Our drill press changes speed by moving a V-belt between two stepped pulleys. The one on the spindle exists, with pitch diameters of 97.5, 87, 74, 61 and 48 mm from below, 10 mm apart. Please design its partner on the motor.

The shafts are 227.5 mm apart in the middle of the motor's swing: the motor hangs on a pivot, and its shaft can come 9 mm nearer to slacken the belt or go nearly 7 mm further off to tighten it. One belt must fit every step: 8 x 5 mm section, 38 degree flanks, pitch line 2 mm below its back, 672 mm pitch length. The motor turns at 1,400 rpm with 1.57 N m. Its shaft is 14 mm with a flat 6 mm from the axis, and stands 33 mm above a shoulder; that shoulder is level with the bottom of the spindle pulley. The owner must be able to lift the belt from step to step by hand. Yearly need: 5,000.

The belt's length fixes each step. For 672 mm at 227.5 mm between shafts, the partners are 38.5, 50, 64, 77 and 89 mm from below; the lengths then differ by less than 1 mm, and the spindle runs from 553 to 2,596 rpm.

Solid, this would be a heavy lump that cools slowly. At 5,000 a year a die pays, so I cast it in A380 with a stepped hollow from above, which leaves 3 mm of wall under the four larger grooves. A hub in the middle grips the shaft over its full 33 mm. Bore and grooves are turned after casting, since the belt needs true flanks.

An M6 set screw presses on the shaft's flat. It lies in the smallest groove, where the wall is shortest. An 8 mm screw ends 14 mm from the axis, just under the groove's floor at 14.25 mm, so the belt never meets it.

The model, in build123d:

```python
"""Motor pulley. Cored from above; the set screw lies in its smallest groove"""

from math import radians, tan
from build123d import *

X = Vector(1, 0, 0)
Z = Vector(0, 0, 1)
CUT = Mode.SUBTRACT
MOTOR_STEPS = (38.5, 50, 64, 77, 89)
PULLEY_Z, GROOVE_PITCH, GROOVE_DEPTH, PULLEY_WALL = 502, 10, 7, 3
BELT_W = 8
BELT_CORD = 2
BELT_FLANK = tan(radians(19))
MOTOR_SHAFT_D = 14
MOTOR_SHAFT_Z = 535


def outline(plane, *corners):
    """A polygon; a corner's third number rounds it."""
    with BuildSketch(plane) as sketch:
        with BuildLine():
            Polyline(*[c[:2] for c in corners], close=True)
        make_face()
        for u, v, radius in (c for c in corners if len(c) == 3 and c[2]):
            fillet(sketch.vertices().sort_by_distance((u, v, 0))[0], radius)
    return sketch.sketch


def disc(at, way, d):
    with BuildSketch(Plane(at, z_dir=way)) as sketch:
        Circle(d / 2)
    return sketch.sketch


def bore(at, way, d, depth):
    bores([at], way, d, depth)


def bores(places, way, d, depth):
    extrude([disc(at, way, d).face() for at in places], depth, mode=CUT)


def turned(*profile, at=(0, 0, 0), way=Z, mode=Mode.ADD):
    """Revolves (radius, height) corners about an axis."""
    frame = Plane(at, z_dir=way)
    revolve(outline(Plane(at, x_dir=frame.x_dir, z_dir=-frame.y_dir), *profile), Axis(at, way), mode=mode)


def grooves(steps):
    """The rim of a stepped pulley, from below."""
    corners = []
    for k, d in enumerate(steps):
        rim, middle, floor = d / 2 + BELT_CORD, (k + 0.5) * GROOVE_PITCH, BELT_W / 2 - GROOVE_DEPTH * BELT_FLANK
        corners += [(rim, k * GROOVE_PITCH), (rim, middle - BELT_W / 2), (rim - GROOVE_DEPTH, middle - floor),
                    (rim - GROOVE_DEPTH, middle + floor), (rim, middle + BELT_W / 2), (rim, (k + 1) * GROOVE_PITCH)]
    return corners


def pulley_lining(steps, order):
    """The cast steps that lie one wall inside the grooves, in their order toward the pulley's mouth."""
    way, corners = order[1] - order[0], []
    for k in order:
        r, middle = steps[k] / 2 + BELT_CORD - GROOVE_DEPTH - PULLEY_WALL, (k + 0.5) * GROOVE_PITCH
        corners += [(r - 0.4, middle - way * 3.5, 1.5), (r, middle + way * 4, PULLEY_WALL)]
    return [*corners[:-1], (r, middle + way * GROOVE_PITCH / 2)]


def motor_pulley_hollow():
    """The cast inside, from the hub to the largest step."""
    lining = pulley_lining(MOTOR_STEPS, (1, 2, 3, 4))
    return [(10.5, MOTOR_SHAFT_Z - PULLEY_Z, 1), (11.4, lining[0][1], 1.2), *lining]


def motor_pulley_seat():
    r = MOTOR_SHAFT_D / 2
    return [(r + 0.5, 0), (r, 0.5), (r, MOTOR_SHAFT_Z - PULLEY_Z)]


with BuildPart() as pulley:
    turned(*reversed(grooves(MOTOR_STEPS)), *motor_pulley_seat(), *motor_pulley_hollow())
    bore((0, 0, GROOVE_PITCH / 2), -X, 6, MOTOR_STEPS[0])

result = pulley.part
```
